The track drive's gearbox needs a mount that can be moved toward the rack to set backlash, then locked. One per robot, 60 a year.

Datum is the gearbox's axis, with x toward the rack. Below lies the carriage, a flat steel plate with a 120 hole for the gearbox nose and four M12 threads at x ±55, y ±110. The gearbox is 142 square, with a 130 pilot 10 deep and four clearance holes for M10 on a 165 circle at 45°. Its flange is 15 thick.

Allow 3 mm of movement each way along x. An M10 screw pushes on the middle of the edge away from the rack; its block stands at x = −100. The column's foot limits you to x = 114 and y = ±168.

At peak the rack pushes 9 kN along the track and 3.3 kN away from itself.

A flat slide is enough, clamped by the carriage's own threads. I make it 180 × 270 × 15, which leaves 10 mm to the push block and 24 mm to the foot on the rack side.

Four slots for M12, 13.5 wide and 6 mm between end centres, give the 3 mm each way. Once tight, friction has to hold the thrust: at about 40 kN per screw and a coefficient of 0.15, four screws hold 24 kN against 9 kN. The push screw backs up the separating force.

The 40 kN needs washers. A bare M12 head, 18 across, bears on only 41 mm² in the middle of its 13.5 slot. That makes about 970 N/mm², where S355 takes some 760, so the heads would sink in and the screws slacken. A hardened washer 35 across and 5 thick goes under each head; it brings the pressure on the plate to about 54 N/mm², and clears the gearbox by 21 mm. Through washer and plate, M12 × 35 screws have 15 mm left for the carriage's threads.

Thickness comes from the gearbox. The 10 mm pilot fits wholly inside the plate, and M10 × 25 screws have 10 mm of thread left after the 15 mm flange.

S355 plate is laser cut with its slots. The 130 seat and the four M10 threads are then milled in one clamping, so that the gearbox sits true to its screws. The plate is blackened; paint would creep under the clamped faces.

CAD program (CadQuery, mm):

```python
"""Drive plate. Slides toward the rack in its slots."""

import cadquery as cq

CLEARANCE = {3: 3.4, 4: 4.5, 5: 5.5, 6: 6.6, 8: 9, 10: 11, 12: 13.5, 16: 17.5, 20: 22}
LEAD_IN = 0.6

DRIVE_PLATE, DRIVE_SCREWS, DRIVE_SLOT = (180, 270, 15), (110, 220), 6  # inside the column's foot
GEARBOX_PILOT = 130
GEARBOX_BOLTS = (10, 165, 4, 45)  # size, circle, count, start

size, circle, count, start = GEARBOX_BOLTS

slide = (
    cq.Workplane("XY")
    .box(*DRIVE_PLATE, centered=(True, True, False))
    .edges("|Z")
    .fillet(10)
)

# A bore that fits, with its lead-in.
slide = (
    slide.faces(">Z")
    .workplane()
    .hole(GEARBOX_PILOT)
    .faces(">Z")
    .edges(cq.selectors.RadiusNthSelector(-1))
    .chamfer(LEAD_IN)
)

slide = (
    slide.faces(">Z")
    .workplane(origin=(0, 0, DRIVE_PLATE[2]))
    .rarray(*DRIVE_SCREWS, 2, 2)
    .slot2D(DRIVE_SLOT + CLEARANCE[12], CLEARANCE[12])  # a hardened washer 35 x 5 lies under each screw's head
    .cutThruAll()
)

slide = (
    slide.faces(">Z")
    .workplane(origin=(0, 0, DRIVE_PLATE[2]))
    .polarArray(circle / 2, start, 360, count)
    .hole(size)
)

result = slide
```
